- Outer link of a 20 kg SCARA; carries the lift and roll drives. 300 a year.
- Datum: tool axis, underside; x toward the elbow.
- Elbow, x 600: reducer Ø142 seated at z 12, twelve M5 on 132; motor flange at z 30, Ø60, four M6 (45°), two M4 (90°) on 90.
- Tool: bearings Ø75 to z 30; flange, six M5 (30°) on 88; bushings Ø24 × 30 at x 62, y ±50; hub pulley Ø84.4 down to z 34, its boss Ø56 to z 30.
- M6 at y ±52: deck x 91, 109, z 92; lift plate x 189.5 ±35, z 82; roll plate x 393.2 ±35, z 71.
- At y ±54: cable bracket M6, x 297.5, z 105; pillars M4, x 326, 488, z 113.
- Covers, 146 inside: M3 at x 14, 150, 173, 301, z 124.
- Stop pin Ø40 × 24, x 422, held from above by a countersunk M6; gauge pin Ø6, 80 from the elbow at 150°.
- Lead clips: M4, x 44, z 8, both flanks.
- 450 N m bending; 50 kN on the pin once.

Drives must drop in from above, so the arm is an open tray. With pads at many heights, sand casting in A356-T6 leaves far less to cut than a solid block.

Side walls are 10 to 12 mm over most of their height and the floor is 10. As a U-section 115 high, that sees about 7 MPa at 450 N m, so stiffness rules. The floor thickens to 35 under the tool for bearings and bushings. At the elbow the reducer is sunk 12 mm, and 18 remain over it. Pads along both walls carry the drive plates and leave the middle free for belts.

The stop pin's shank sits in a rib 30 high that runs from wall to wall, so a blow reaches both flanks. A lip rises to z 134 inside the covers and takes their screws.

It is cast upside down over one core. Underside and bores are milled in one set-up, which keeps the tool axis parallel to the elbow's; pads and lip follow from that datum.

The model, in build123d:

```python
"""Outer arm."""

from functools import cache
from math import cos, hypot, pi, radians, sin, sqrt, tan
from typing import NamedTuple
from build123d import *

LEAD = 0.5  # lead-in chamfer
DRAFT = 1
CAST_R = 2
PITCH = {3: 0.5, 4: 0.7, 5: 0.8, 6: 1, 8: 1.25, 10: 1.5, 12: 1.75, 36: 1.5}  # coarse, but for M36
TAP_DRILL = {3: 2.5, 4: 3.3, 5: 4.2, 6: 5, 8: 6.8, 10: 8.5, 12: 10.2, 36: 34.5}
CLEARANCE = {3: 3.4, 4: 4.5, 5: 5.5, 6: 6.6, 8: 9, 10: 11, 16: 18}
COUNTERBORE = {5: 9.5, 6: 11, 8: 15, 10: 17.5}
DRILL_POINT, DOWEL_D, DOWEL_L = 140, 6, 20
UP = (0, 0, 1)
DOWN = (0, 0, -1)
LEFT = (0, -1, 0)
RIGHT = (0, 1, 0)
ON_FLOOR = (Align.CENTER, Align.CENTER, Align.MIN)
INNER_LENGTH = OUTER_LENGTH = 600
INNER_Z, HEAD_Z = 423, 576  # undersides of the two arms
ELBOW_PIN = (26, 38, 178)  # over its urethane sleeve
PIN_SHANK_D = 40
ELBOW_SHANK = 24
ELBOW_GAUGE = (80, 150)
INNER_H = 139
RAMP = 40
ELBOW_ZONE = 90
ELBOW_DAM = ((-48, -18, 30, 45), 30)
ELBOW_PILOT = 8
SPOT_DEPTH = 2
HEAD_W, RIM_Z, HEAD_PARTING, HEAD_BLEND, HEAD_EDGE, RIM_ROUND = 150, 115, 69, 100, 3, 5
HEAD_LOWER = [(0, 69.5, 82), (23, 73.2, 87.4), (46, 75.2, 90.2), (HEAD_PARTING, 76, 91)]  # height, half width, radius at the elbow
HEAD_UPPER = [HEAD_LOWER[-1], (92, 75.5, 89.8), (RIM_Z, HEAD_W / 2, 87)]
TRAY_W, TRAY_R, TRAY_FLOOR, NOSE_FLOOR, NOSE_ZONE, LIP_Z, BOSS_D = 130, 76, 10, 35, 86, 134, 20
PULLEY_WELL_D, PULLEY_WELL_Z = 88, 33
SKIN_T = 2
SHEET_T = 1.5
SCREW_INSET = 9
MIDDLE_BACK = 310
TOWER_FRONT_SCREW = 14
SEAM_SCREW_X = 150
LIP_SCREW_Z = 124
MIDDLE_LIP_X = 173
GLAND_PLATE = (4, 136, 3)
PILLAR_X, PILLAR_Y, PILLAR_SPOT_D = (326, 488), 54, 10
CLIP_HOLE = (44, 71, 8)  # in each flank of the nose, for a clip on the tool's leads
NOSE_CIRCLE = 88
NOSE_SHOULDER_D = 70
HUB_SEAT = 30
ROD_D = 16
ROD_X = 62
ROD_Y = 50
HUB_BEARING = (45, 75, 16)
BUSHING = (16, 24, 30)
BELT_PITCH = 5
ROLL_BELT_L = 975
LIFT_BELT_L = 375
ROLL_BELT_W = 30
LIFT_BELT_W = 20
PLATE_SLOTS = (70, 104)
ROLL_PLATE_Z = 71
LIFT_PLATE_Z = 82
DECK_Z = 92
DECK_X0 = 78
DECK_X1 = 122
DECK_SCREWS = (18, 104)
HARNESS_T = 16
HARNESS_Z = 105


class Motor(NamedTuple):
    frame: float
    length: float
    flange: float
    pilot: float
    pilot_h: float
    circle: float
    screw: int
    shaft: int
    shaft_l: float


class Drive(NamedTuple):
    """A hat-type strain-wave unit and its input: origin on the flexspline's face, the output toward +z."""
    motor: Motor
    ring_d: float
    ring_h: float
    ring_circle: float
    ring_screw: int
    ring_count: int
    out_d: float
    height: float
    out_circle: float
    out_screw: int
    out_count: int
    cup_d: float
    wave_z: float
    wave_web: float
    wave_circle: float
    wave_screw: int
    floor: float
    floor_bore: float
    flange_d: float
    flange_t: float
    seal: tuple
    collar_d: float
    pilot_d: float
    orings: tuple


class Pulley(NamedTuple):
    teeth: int
    bore: int
    boss: float
    length: float
    belt_w: float


ELBOW_MOTOR = Motor(80, 120, 8, 70, 3, 90, 6, 19, 35)
ELBOW = Drive(ELBOW_MOTOR, 142, 27, 132, 5, 12, 120, 34, 100, 5, 16, 80, 16, 5, 38, 4, 18, 60, 106, 8, (30, 42, 7), 46, 30, (112, 85, 56))
HUB_PULLEY, ROLL_PULLEY = Pulley(50, 45, 56, 38, ROLL_BELT_W), Pulley(25, 14, 26, 37, ROLL_BELT_W)
SCREW_PULLEY, LIFT_PULLEY = Pulley(24, 12, 21, 26, LIFT_BELT_W), Pulley(24, 19, 30, 34, LIFT_BELT_W)


def polar(r, angle):
    return r * cos(radians(angle)), r * sin(radians(angle))


def circle(d, count, start=0, x=0):
    return [(x + polar(d / 2, start + 360 * k / count)[0], polar(d / 2, start + 360 * k / count)[1]) for k in range(count)]


def corners(size, x=0, y=0):
    return [(x + i * size[0] / 2, y + j * size[1] / 2) for i, j in ((-1, -1), (1, -1), (1, 1), (-1, 1))]


def pair(x, y):
    return [(x, -y), (x, y)]


def centres(length, a, b):
    """Distance between two pulleys under a belt of that pitch length."""
    straight, step = length - (a.teeth + b.teeth) * BELT_PITCH / 2, (a.teeth - b.teeth) * BELT_PITCH / pi
    return round((straight + sqrt(straight**2 - 2 * step**2)) / 4, 1)


ELBOW_SEAT = INNER_Z + INNER_H - ELBOW_PILOT + ELBOW.height - HEAD_Z
ELBOW_FLOOR = ELBOW_SEAT + ELBOW.floor
ROLL_X = centres(ROLL_BELT_L, HUB_PULLEY, ROLL_PULLEY)
LIFT_X = ROD_X + centres(LIFT_BELT_L, SCREW_PULLEY, LIFT_PULLEY)
INSIDE = HEAD_W / 2 - SKIN_T  # half width between the covers
LIP_END = MIDDLE_BACK - SHEET_T - 1
PILLAR_Z = RIM_Z - SPOT_DEPTH
LINED = SHEET_T + GLAND_PLATE[2]  # the cover's sheet, and the hose's plate inside it
HARNESS_X = MIDDLE_BACK - LINED - HARNESS_T / 2


class Holes(NamedTuple):
    """Like holes. kind: drilled, reamed or tapped; at: their mouths; out: the way out of them; sink: a counterbore; cone: a countersink."""
    kind: str
    d: float
    at: list
    out: tuple
    depth: float
    through: bool = False
    sink: tuple = (0, 0)
    cone: float = 0

    def places(self, lift=0):
        return [Plane(p, z_dir=self.out).location * Pos(0, 0, lift - self.sink[1]) for p in self.at]


def level(points, z):
    return [(x, y, z) for x, y in points]


def tapped(size, points, z, out, depth, through=False):
    return Holes("tapped", size, level(points, z), out, depth, through)


def clear(size, points, z, out, depth, sunk=0):
    return Holes("drilled", CLEARANCE[size], level(points, z), out, depth, True, (COUNTERBORE[size], sunk) if sunk else (0, 0))


def countersunk(size, points, z, depth, out=UP):
    return Holes("drilled", CLEARANCE[size], level(points, z), out, depth, True, cone=round(2.24 * size, 1))


def dowelled(points, z, out, depth=DOWEL_L / 2 + 1, through=False, d=DOWEL_D):
    return Holes("reamed", d, level(points, z), out, depth, through)


def pilot_of(h):
    """The drill that goes first, and how deep its full diameter reaches."""
    if h.kind == "tapped":
        return TAP_DRILL[h.d], h.depth + 3 * PITCH[h.d]
    return (h.d - 0.2, h.depth + 1) if h.kind == "reamed" else (h.d, h.depth)


def drill(*groups):
    for h in groups:
        r, (d, deep) = h.d / 2, pilot_of(h)
        mouth = [(h.sink[0] / 2, 0), (h.sink[0] / 2, -h.sink[1]), (r, -h.sink[1])] if h.sink[1] else [(h.cone / 2, 0), (r, r - h.cone / 2)] if h.cone else [(r, 0)]
        point = [(d / 2, -h.depth), (d / 2, -deep)] if deep > h.depth else []
        end = [(0, -h.depth)] if h.through else [*point, (0, -deep - d / 2 / tan(radians(DRILL_POINT / 2)))]
        with BuildPart(mode=Mode.PRIVATE) as bit:
            turn([(0, 1), (mouth[0][0], 1), *mouth, (r, -h.depth), *end])
        with Locations(*[Plane(p, z_dir=h.out).location for p in h.at]):
            add(bit.part, mode=Mode.SUBTRACT)


def ring_points(j, x=0):
    return circle(j.ring_circle, j.ring_count, 0, x)


def motor_points(m, x=0):
    return circle(m.circle, 4, 45, x)


def flange_points(m, x=0):
    return pair(x, m.circle / 2)


def gauge_points(x):
    return [(x + polar(*ELBOW_GAUGE)[0], polar(*ELBOW_GAUGE)[1])]


DECK_POINTS = corners(DECK_SCREWS, (DECK_X0 + DECK_X1) / 2)
ELBOW_PIN_AT = [(OUTER_LENGTH - ELBOW_PIN[2], 0)]
PILLAR_POINTS = [p for x in PILLAR_X for p in pair(x, PILLAR_Y)]
HARNESS_POINTS = pair(HARNESS_X, PILLAR_Y)
ROD_POINTS = pair(ROD_X, ROD_Y)
LIP_SCREWS = [(x, LIP_SCREW_Z) for x in (TOWER_FRONT_SCREW, SEAM_SCREW_X, MIDDLE_LIP_X, MIDDLE_BACK - SCREW_INSET)]
LIP_TAPS = [Holes("tapped", 3, [(x, way[1] * INSIDE, z) for x, z in LIP_SCREWS], way, INSIDE - TRAY_W / 2 + 1, True) for way in (LEFT, RIGHT)]
OUTER_HOLES = [
    clear(ELBOW.ring_screw, ring_points(ELBOW, OUTER_LENGTH), ELBOW_FLOOR, UP, ELBOW.floor),
    dowelled(gauge_points(OUTER_LENGTH), 0, DOWN, ELBOW_FLOOR + SPOT_DEPTH + 1, True),
    countersunk(6, ELBOW_PIN_AT, ELBOW_DAM[1], ELBOW_DAM[1] - ELBOW_SHANK),
    tapped(ELBOW_MOTOR.screw, motor_points(ELBOW_MOTOR, OUTER_LENGTH), ELBOW_FLOOR, UP, 11),
    tapped(4, flange_points(ELBOW_MOTOR, OUTER_LENGTH), ELBOW_FLOOR, UP, 10),
    tapped(6, DECK_POINTS, DECK_Z, UP, 15),
    tapped(6, corners(PLATE_SLOTS, LIFT_X), LIFT_PLATE_Z, UP, 15),
    tapped(6, corners(PLATE_SLOTS, ROLL_X), ROLL_PLATE_Z, UP, 15),
    tapped(4, PILLAR_POINTS, PILLAR_Z, UP, 10),
    tapped(6, HARNESS_POINTS, HARNESS_Z, UP, 15),
    tapped(5, circle(NOSE_CIRCLE, 6, 30), 0, DOWN, 13),
    *LIP_TAPS,
    *[Holes("tapped", 4, [(CLIP_HOLE[0], way[1] * CLIP_HOLE[1], CLIP_HOLE[2])], way, 8) for way in (LEFT, RIGHT)],
]


def broken(profile):
    """The corners of a profile, with each (r, z, chamfer) cut off."""
    out = []
    for k, (r, z, *c) in enumerate(profile):
        for n in (profile[k - 1], profile[(k + 1) % len(profile)]) if c else [None]:
            share = c[0] / hypot(n[0] - r, n[1] - z) if c else 0
            out.append((r + (n[0] - r) * share, z + (n[1] - z) * share) if c else (r, z))
    return out


def turn(profile, mode=Mode.ADD):
    with BuildSketch(Plane.XZ, mode=Mode.PRIVATE) as section:
        Polygon(*broken(profile), align=None)
    revolve(section.sketch, Axis.Z, mode=mode)


def disc(points, d, z0, z1, mode=Mode.ADD):
    with Locations(*level(points, min(z0, z1))):
        Cylinder(d / 2, abs(z1 - z0), align=ON_FLOOR, mode=mode)


def seat(points, d, mouth, floor):
    """A bore with a lead-in at its mouth."""
    way = 1 if floor > mouth else -1
    with BuildPart(mode=Mode.PRIVATE) as bore:
        turn([(0, mouth), (d / 2 + LEAD, mouth), (d / 2, mouth + way * LEAD), (d / 2, floor), (0, floor)])
    with Locations(*points):
        add(bore.part, mode=Mode.SUBTRACT)


def prism(plan, z0, z1, taper=0, mode=Mode.ADD):
    extrude(Pos(0, 0, z0) * plan, abs(z1 - z0), dir=(0, 0, 1 if z1 > z0 else -1), taper=taper, mode=mode)


def creases(solid, z0, z1, hollow=False):
    """The sharp outside edges between two heights, or the sharp inside ones."""
    normals = {}
    for face in solid.faces():
        for edge in face.edges():
            normals.setdefault(edge, []).append(face.normal_at(edge @ 0.5))
    sharp = [(e, n[0] - n[-1]) for e, n in normals.items() if z0 < (e @ 0.5).Z < z1 and n[0].get_angle(n[-1]) > 17]
    return [e for e, step in sharp if solid.is_inside(e @ 0.5 + step * 0.3) == hollow]


def outline(points, r=0):
    with BuildSketch(mode=Mode.PRIVATE) as plan:
        Polygon(*points, align=None)
        if r:
            fillet(plan.vertices(), r)
    return plan.sketch


def keyhole(half, r):
    """Plan of the outer arm: a round nose, straight flanks, and the elbow's boss."""
    reach = sqrt((r + HEAD_BLEND) ** 2 - (half + HEAD_BLEND) ** 2)
    x, y = OUTER_LENGTH - reach * r / (r + HEAD_BLEND), (half + HEAD_BLEND) * r / (r + HEAD_BLEND)
    with BuildSketch(mode=Mode.PRIVATE) as plan:
        with BuildLine():
            ThreePointArc((0, half), (-half, 0), (0, -half))
            Line((0, -half), (OUTER_LENGTH - reach, -half))
            TangentArc((OUTER_LENGTH - reach, -half), (x, -y), tangent=(1, 0))
            ThreePointArc((x, -y), (OUTER_LENGTH + r, 0), (x, y))
            TangentArc((OUTER_LENGTH - reach, half), (x, y), tangent=(1, 0))
            Line((OUTER_LENGTH - reach, half), (0, half))
        make_face()
    return plan.sketch


def across(side_view, half, mode=Mode.ADD):
    """Extrudes a view drawn in x and z to both sides."""
    extrude(Plane.XZ * side_view, half, both=True, mode=mode)


def dam(pin_at, size):
    """Side view of the metal that runs from wall to wall round a stop pin's shank."""
    (x0, x1, x2, x3), height = size
    return Pos(*pin_at[0]) * outline([(x0, 0), (x3, 0), (x2, height), (x1, height)])


def lip_plan(half=INSIDE, end=LIP_END):
    with BuildSketch(mode=Mode.PRIVATE) as plan:
        Circle(half)
        Rectangle(end, 2 * half, align=(Align.MIN, Align.CENTER))
    return plan.sketch


@cache
def outer_skin():
    with BuildPart() as crown:
        prism(keyhole(HEAD_W / 2 + 0.8, HEAD_UPPER[-1][2] + 1.3), HEAD_PARTING, RIM_Z + 0.01)
        fillet(crown.edges().group_by(Axis.Z)[-1], RIM_ROUND)
    with BuildPart() as round_off:
        with Locations((MIDDLE_BACK + RIM_ROUND, 0, RIM_Z - RIM_ROUND)):
            Box(OUTER_LENGTH, 2 * HEAD_W, 2 * RIM_ROUND, align=(Align.MIN, Align.CENTER, Align.MIN))
        add(crown.part, mode=Mode.SUBTRACT)
    with BuildPart() as skin:
        loft([Pos(0, 0, z) * keyhole(half, r) for z, half, r in HEAD_LOWER])
        fillet(skin.edges().group_by(Axis.Z)[0], HEAD_EDGE)
        loft([Pos(0, 0, z) * keyhole(half, r) for z, half, r in HEAD_UPPER])
        add(round_off.part, mode=Mode.SUBTRACT)
    return skin.part


def outer_pads():
    """The pads along both walls: x of the middle, length, y of the screws, height."""
    motor = [(x + k * PLATE_SLOTS[0] / 2, BOSS_D, PLATE_SLOTS[1] / 2, z) for x, z in ((LIFT_X, LIFT_PLATE_Z), (ROLL_X, ROLL_PLATE_Z)) for k in (-1, 1)]
    return [((DECK_X0 + DECK_X1) / 2, DECK_X1 - DECK_X0 - 4, DECK_SCREWS[1] / 2, DECK_Z), *motor, (HARNESS_X, BOSS_D, PILLAR_Y, HARNESS_Z), *[(x, BOSS_D - 6, PILLAR_Y, RIM_Z) for x in PILLAR_X]]


def pad_plan(x, length, y, side):
    r = min(length, BOSS_D - 4) / 2
    return outline([(u, side * v) for u, v in corners((length, HEAD_W / 2), x, y - r + HEAD_W / 4)], r - 0.5)


@cache
def outer_room(stock=0, top=LIP_Z):
    """The tray's hollow; stock stays on the pads below the rim."""
    with BuildPart() as room:
        prism(keyhole(TRAY_W / 2, TRAY_R), RIM_Z, TRAY_FLOOR, DRAFT)
        fillet(room.edges().group_by(Axis.Z)[0], 5)
        across(outline([(-HEAD_W, 0), (NOSE_ZONE + RAMP, 0), (NOSE_ZONE, NOSE_FLOOR), (-HEAD_W, NOSE_FLOOR)]), HEAD_W, Mode.SUBTRACT)
        across(outline([(OUTER_LENGTH - ELBOW_ZONE - RAMP / 2, 0), (OUTER_LENGTH + HEAD_W, 0), (OUTER_LENGTH + HEAD_W, ELBOW_FLOOR + SPOT_DEPTH), (OUTER_LENGTH - TRAY_R, ELBOW_FLOOR + SPOT_DEPTH)]), HEAD_W, Mode.SUBTRACT)
        across(dam(ELBOW_PIN_AT, ELBOW_DAM), HEAD_W, Mode.SUBTRACT)
        for x, length, y, z in outer_pads():
            for side in (-1, 1):
                prism(pad_plan(x, length, y, side), z + stock * (z < RIM_Z), 0, -DRAFT, Mode.SUBTRACT)
        fillet(creases(room.solid(), 0, ROLL_PLATE_Z - 1) + [e for e in creases(room.solid(), ROLL_PLATE_Z - 1, RIM_Z - 1) if e.bounding_box().size.Z > 5], CAST_R)
        prism(keyhole(TRAY_W / 2, TRAY_R), RIM_Z, top, DRAFT)
    return room.part


with BuildPart() as part:
    add(outer_skin())
    prism(lip_plan(), RIM_Z, LIP_Z)
    add(outer_room(), mode=Mode.SUBTRACT)
    seat([(0, 0)], HUB_BEARING[1], 0, HUB_SEAT)
    disc([(0, 0)], NOSE_SHOULDER_D, 0, NOSE_FLOOR, Mode.SUBTRACT)
    disc([(0, 0)], PULLEY_WELL_D, PULLEY_WELL_Z, NOSE_FLOOR, Mode.SUBTRACT)
    seat(ROD_POINTS, BUSHING[1], 0, BUSHING[2])
    disc(ROD_POINTS, ROD_D + 2, 0, NOSE_FLOOR, Mode.SUBTRACT)
    seat([(OUTER_LENGTH, 0)], ELBOW.ring_d, 0, ELBOW_SEAT)
    disc([(OUTER_LENGTH, 0)], ELBOW.ring_d + 2, ELBOW_FLOOR, ELBOW_FLOOR + SPOT_DEPTH, Mode.SUBTRACT)
    seat([(OUTER_LENGTH, 0)], ELBOW.floor_bore, ELBOW_FLOOR, 0)
    disc(PILLAR_POINTS, PILLAR_SPOT_D, PILLAR_Z, RIM_Z, Mode.SUBTRACT)
    seat(ELBOW_PIN_AT, PIN_SHANK_D, 0, ELBOW_SHANK)
    drill(*OUTER_HOLES)

result = part.part
```
